We need the left wall of a benchtop chiller, 2,000 a year. It closes the side and lets out the condenser's air: about 180 m³/h leaves by both sides and the rear, at up to 30 + 1,280 W / 58 W/K = 52 °C. No 12 mm test finger may enter.

Datum: x left from the cabinet's middle, y back from its front face, z up from the bench.

- Base: edge at x 113, z 14 to 16.5, with M4 nuts for screws from below at x 106, y 70, 222.5 and 375.
- Fascia: edge at x 94; its lips' rear face is at y 16, with M4 screws from the front at x 82, z 326 and 529.
- Rear panel: front face at y 445, M4 screws from behind at x 96, z 60, 260 and 460.
- Deck: skirt's inner face at x 115.3, top's underside at z 539, M3 screws from the side at y 26 and 419, z 524.
- Earth wire: 6.3 × 0.8 mm tab, spot-welded to the panel's inner face at x 114, y 30, z 345.

The warm air comes from the machinery bay, z 16.5 to 313.5. Users wipe the panel with 70 % ethanol.

One folded sheet can be both wall and corner post. It is 1 mm steel DC01, turret punched, bent on a brake and powder coated against the wiping.

In front it turns in by 20 mm, then back to a flange whose face lies at y 16, where the fascia's lips land. The post's side at x 95 leaves 1 mm beside the fascia. A 27 mm flange meets the rear panel, and a 13 mm flange passes under the base. These bends also stiffen a wall that is 445 mm deep.

Five M4 and two M3 self-clinching nuts take the screws of fascia, rear panel and deck, so all are driven from outside. The base has its own nuts, so the bottom flange has three 4.5 mm holes.

The earth tab is a piece of its own and not in the model. It is welded on before coating and its blade masked, as the coat insulates and there is mains wiring inside.

The vents are 8 rows of 40 slots, 4 × 30 mm. At 4 mm they stop the test finger. The top row runs 9.5 mm past the top of the machinery bay, so 359 of their 373 cm² open into it. These would pass even the whole 0.05 m³/s at 1.4 m/s.

The top edge ends at z 537, 2 mm under the deck.

The model, in CadQuery:

```python
"""Left panel, drawn as a right one and mirrored. Here x runs to the right, so the finished panel lies at negative x."""

import cadquery as cq

HALF = 115
DEPTH = 445
SKIN, BASE_T = 1, 2.5  # sheet thicknesses
EDGE = 0.2  # the break that brushing the blanks gives the cut edges which a hand meets
CLINCH = {3: (4.2, 6.3, 1.5), 4: (5.4, 7.9, 2), 5: (6.4, 8.7, 2)}  # self-clinching nuts: hole, body, height
FOOT_H = 14
FLOOR = FOOT_H + BASE_T
POST_X, POST_DEPTH, PANEL_TOP = 95, 17, 537
POST_LAP = 20  # the posts' flange behind the fascia
REAR_LAP = 27
UNDER_LAP = 13
SLOT_W, SLOT_L, SLOT_ROW = 4, 30, 36
SIDE_VENTS = (7, SLOT_ROW, 40, 8)
SIDE_VENT_Z = 182
DECK_SCREW_Y = 26
DECK_SCREWS = [(y, 524) for y in (DECK_SCREW_Y, DEPTH - DECK_SCREW_Y)]
REAR_SCREWS = [(96, z) for z in (60, 260, 460)]
UNDER_SCREWS = [(106, y) for y in (70, DEPTH / 2, DEPTH - 70)]
FASCIA_SCREWS = [(82, z) for z in (326, 529)]  # behind the grille and the deck's rim


def holes(plane, origin, points, d):
    return cq.Workplane(plane, origin=origin).pushPoints(points).circle(d / 2).extrude(2 * SKIN)


def vents(middle, grid, edge):
    """A field of upright slots through the side, their outer edges broken."""
    mouth = cq.Workplane("XY", origin=(0, 0, -edge)).slot2D(SLOT_L, SLOT_W, 90).extrude(SKIN, taper=-45)
    slot = cq.Workplane("XY", origin=(0, 0, -edge)).slot2D(SLOT_L, SLOT_W, 90).extrude(-2 * SKIN).union(mouth).val()
    return cq.Workplane("YZ", origin=middle).rarray(*grid).eachpoint(lambda place: slot.moved(place), True)


def make_right_panel(edge=EDGE):
    y = POST_DEPTH - SKIN
    r, R = SKIN, 2 * SKIN  # inside and outside of the bends
    bottom = FLOOR + 0.5
    post_end, rear_end, under_end = POST_X - POST_LAP, HALF - REAR_LAP, HALF - UNDER_LAP

    # post, side and rear flange
    panel = (
        cq.Workplane("XY", origin=(0, 0, bottom))
        .moveTo(post_end, y)
        .lineTo(POST_X - r, y)
        .tangentArcPoint((r, -r))
        .lineTo(POST_X, R)
        .tangentArcPoint((R, -R))
        .lineTo(HALF - R, 0)
        .tangentArcPoint((R, R))
        .lineTo(HALF, DEPTH - R)
        .tangentArcPoint((-R, R))
        .lineTo(rear_end, DEPTH)
        .lineTo(rear_end, DEPTH - SKIN)
        .lineTo(HALF - R, DEPTH - SKIN)
        .tangentArcPoint((r, -r))
        .lineTo(HALF - SKIN, R)
        .tangentArcPoint((-r, -r))
        .lineTo(POST_X + R, SKIN)
        .tangentArcPoint((-r, r))
        .lineTo(POST_X + SKIN, y - r)
        .tangentArcPoint((-R, R))
        .lineTo(post_end, POST_DEPTH)
        .close()
        .extrude(PANEL_TOP - bottom)
    )
    panel = (
        panel.edges()
        .filter(
            lambda e: e.Length() > 1.2 * SKIN
            and (e.BoundingBox().zlen < SKIN or round(e.Center().x) in (post_end, rear_end))
        )
        .chamfer(edge)
    )

    # flange under the base
    under = (
        cq.Workplane("XZ", origin=(0, DEPTH - 2 * SKIN, 0))
        .moveTo(under_end, FOOT_H - SKIN)
        .lineTo(HALF - R, FOOT_H - SKIN)
        .tangentArcPoint((R, R))
        .lineTo(HALF, bottom)
        .lineTo(HALF - SKIN, bottom)
        .lineTo(HALF - SKIN, FOOT_H + r)
        .tangentArcPoint((-r, -r))
        .lineTo(under_end, FOOT_H)
        .close()
        .extrude(DEPTH - 4 * SKIN)
    )
    under = (
        under.edges()
        .filter(
            lambda e: e.Length() > 1.2 * SKIN
            and (e.BoundingBox().ylen < SKIN or round(e.Center().x) == under_end)
        )
        .chamfer(edge)
    )

    # the side runs on into the flange without a break
    joint = cq.Workplane("XY", origin=(HALF - SKIN, 2 * SKIN, bottom)).box(
        SKIN, DEPTH - 4 * SKIN, 5 * SKIN, centered=False
    )
    panel = panel.union(joint).union(under)

    return (
        panel.cut(holes("XY", (0, 0, FOOT_H - SKIN), UNDER_SCREWS, 4.5))
        .cut(holes("XZ", (0, POST_DEPTH, 0), FASCIA_SCREWS, CLINCH[4][0]))
        .cut(holes("XZ", (0, DEPTH + SKIN, 0), REAR_SCREWS, CLINCH[4][0]))
        .cut(holes("YZ", (HALF - SKIN, 0, 0), DECK_SCREWS, CLINCH[3][0]))
        .cut(vents((HALF, DEPTH / 2, SIDE_VENT_Z), SIDE_VENTS, edge))
    )


result = make_right_panel().mirror("YZ")
```
